Above and below the root of a folding drone blade, a washer separates it from metal and gives the friction that holds the blade where it is put. It sits on an 11.95 mm steel pivot against a flat root 38 mm wide; the lower one lies on an aluminium hub, whose stop stands 19.3 mm from the pivot's axis, and the upper one lies under a steel washer 26 mm across. A spring presses the stack with 400 N and takes up differences in thickness. Together the two must hold against 0.73 N m of blade weight and still let the blade fold by hand, wet or dry, from −20 to 50 °C. Plan for 80,000 a year.

Friction must be steady and not merely low, and the surface has to slide on metal and nylon without grease. Acetal does this, hardly swells in water and moulds cheaply in this quantity.

The ring is 36 mm across, which clears the hub's stop by 1.3 mm and covers most of the root. With a friction coefficient of 0.2, the lower washer works at a mean radius of about 13 mm and the upper one, loaded by the smaller steel washer, at about 10 mm. Together they hold 400 × 0.2 × (0.013 + 0.010) = 1.8 N m, more than twice the blade's weight moment.

Pressure under the steel washer is 400 / 414 = 1 MPa, so a thickness of 1 mm is enough. The 12.2 mm bore turns freely on the pivot. Both faces are plain, so either side can go up.

The model, in build123d:

```python
"""Wear washer."""

import math
from build123d import *

WASHER_D = 36
WASHER_T = 1
SLEEVE_D = 12


def outline(points, plane=Plane.XY, radius=0):
    """A closed sketch through points; a third number, or radius, rounds a corner."""
    if sum(a[0] * b[1] - a[1] * b[0] for a, b in zip(points, points[1:] + points[:1])) < 0:
        points = points[::-1]
    corners, ends, edges = [Vector(*p[:2]) for p in points], [], []
    for k, (p, corner) in enumerate(zip(points, corners)):
        r = p[2] if len(p) > 2 else radius
        back, on = (corners[k - 1] - corner).normalized(), (corners[(k + 1) % len(points)] - corner).normalized()
        half = math.radians(back.get_angle(on)) / 2
        ends.append((corner + back * (r / math.tan(half)), corner + (back + on).normalized() * (r / math.sin(half) - r) if r else None, corner + on * (r / math.tan(half))))
    for (start, middle, end), following in zip(ends, ends[1:] + ends[:1]):
        if middle is not None:
            edges.append(Edge.make_three_point_arc(start, middle, end))
        edges.append(Edge.make_line(end, following[0]))
    return plane * Face(Wire(edges))


def turned(points):
    """A solid of revolution about Z from radius and height."""
    with BuildPart() as part:
        revolve(outline(points, Plane.XZ), Axis.Z)
    return part.part


outer = WASHER_D
bore = SLEEVE_D + 0.2
length = WASHER_T

result = turned([(bore / 2, 0), (outer / 2, 0), (outer / 2, length), (bore / 2, length)])
```
